Between a drone motor and its anticlockwise propeller sits this adaptor. Heights are from the top of the motor's bell. The 4 mm shaft stands 4.5 mm out, its end chamfered 0.2 mm and tapped M2.5; a flat, 1.75 mm from the axis, runs from 1 to 4 mm. The propeller's hub is 12 mm across and 5 high. Its lower 3.6 mm has a 7.6 mm bore with two flats 5.2 mm apart, and above that a 5 mm bore. A cap and screw into the shaft clamp the hub with 800 N, none of which may reach the bell. The drive gives 0.15 N m at most, and the lift is 9.2 N. The clockwise hub, with a 7.0 mm bore and flats 5.8 mm apart, must not fit, nor this hub upside down; users should see which adaptor is which. 240 a year.

The 800 N has to end on the shaft. The 4.02 mm bore is therefore only 4.2 mm deep, and its floor stands on the shaft's end with the adaptor 0.3 mm clear of the bell. The contact ring, 3.6 mm outside and 2.6 inside, is 4.9 mm², which gives about 165 MPa. 6061-T6 carries that.

The body is 10 mm across and 4.7 high, turned and bored from bar. On it stands a 7.5 mm seat with two milled flats 5.1 mm apart, which drives the hub. It is too wide for the clockwise hub's 7.0 mm bore and for the 5 mm bore of its own hub turned over.

A 4.9 mm pilot centres the hub's upper bore. It ends 0.2 mm below the hub's top, so the cap presses on the hub alone. An M2.5 cross hole, 2.5 mm above the bell and so 2.2 mm above the adaptor's foot, takes a set screw onto the shaft's flat. Red anodising marks the hand.

The part in CadQuery (millimetres):

```python
"""Anticlockwise adaptor. z = 0 is its foot, 0.3 mm above the motor's bell."""

import cadquery as cq

LEAD_IN = 0.3
SHAFT_OUT = 4.5
ADAPTOR_D, ADAPTOR_H, ADAPTOR_BORE, SET_SCREW_Z = 10, 4.7, 4.02, 2.2
ADAPTOR_GAP, ADAPTOR_HOLE = 0.3, 2.6  # the adaptor stands on the shaft's end, so far clear of the bell
ADAPTOR_DEPTH = SHAFT_OUT - ADAPTOR_GAP
HUB_D, HUB_H, HUB_TOP_BORE, HUB_KEY_DEPTH, HUB_PLAY = 12, 5, 5, 3.6, 0.1
HUB_KEYS = {-1: (7, 5.8), 1: (7.6, 5.2)}  # bore and flats of each hand: a propeller fits only its own adaptor, right way up
SEAT_H, SEAT_KEY_H = HUB_H - 0.2, HUB_KEY_DEPTH - 0.2


def hub_key(hand, play=0):
    bore, flats = HUB_KEYS[hand]
    return cq.Sketch().circle((bore - play) / 2).rect(HUB_D, flats - play, mode="i")


hand = 1

key = (  # two flats drive the hub
    cq.Workplane("XY")
    .workplane(offset=ADAPTOR_H)
    .placeSketch(hub_key(hand, HUB_PLAY))
    .extrude(SEAT_KEY_H)
)
seat = cq.Workplane("XY").circle((HUB_TOP_BORE - HUB_PLAY) / 2).extrude(ADAPTOR_H + SEAT_H)
bore = cq.Workplane("XY").circle(ADAPTOR_BORE / 2).extrude(ADAPTOR_DEPTH)
hole = cq.Workplane("XY").circle(ADAPTOR_HOLE / 2).extrude(ADAPTOR_H + SEAT_H)
set_screw = cq.Workplane("XZ").center(0, SET_SCREW_Z).circle(2.5 / 2).extrude(-ADAPTOR_D)

adaptor = (
    cq.Workplane("XY")
    .circle(ADAPTOR_D / 2)
    .extrude(ADAPTOR_H)
    .union(key)
    .union(seat)
    .faces(">Z")
    .edges()
    .chamfer(LEAD_IN)
    .cut(bore)
    .faces("<Z")
    .edges(cq.selectors.RadiusNthSelector(0))
    .chamfer(LEAD_IN)
    .cut(hole)
    .cut(set_screw)
)

result = adaptor
```
